Rolls of laminating film come on card cores, 25.4 mm bore and 2.8 mm wall, that slide onto a 25 mm aluminium tube and must not slip round it when a brake holds the tube back with up to 1 N m. The gripping piece sits on a flat along the tube, 10.8 mm from its axis and 12.6 mm wide, with 1.8 mm of wall beneath. Apart from what grips, everything must stay within 12.7 mm of the axis so that the core can be pushed on by hand. Two are used in each machine, 4,000 a year, indoors.

The card is soft, so sharp points can hold it without any clamp. The piece is laser cut from 0.5 mm spring steel, which keeps its points, and is blackened.

Two triangular points, 14 mm apart, reach 9 mm from the tube's centre line. At the height of the flat that is 14.1 to 14.4 mm from the axis, so they bite 1.4 to 1.7 mm into the 2.8 mm wall and do not come through. At 1 N m they share about 70 N. They point one way, against the roll's turning. Their flanks slope, so the core can be pushed over them and they cut their own groove.

The strip behind them is 28 × 9 mm. Its back edge stays 12.4 mm from the axis, clear of the core. Two 3.2 mm blind rivets in line with the points fix it, and their heads also stay inside the bore.

The model, in CadQuery:

```python
"""Gripper. Its two points face against the roll's turning and bite into its core."""

import cadquery as cq

GRIPPER_T = 0.5
GRIPPER_RIVETS = (-7, 7)
GRIPPER_HOLE = 3.3
GRIPPER_POINT = 9

gripper = (
    cq.Workplane("XY")
    .polyline([(-14, -5), (14, -5), (14, 4), (10, 4), (7, GRIPPER_POINT), (4, 4), (-4, 4), (-7, GRIPPER_POINT), (-10, 4), (-14, 4)])
    .close()
    .pushPoints([(x, 0) for x in GRIPPER_RIVETS])
    .circle(GRIPPER_HOLE / 2)
    .extrude(GRIPPER_T)
)

result = gripper
```
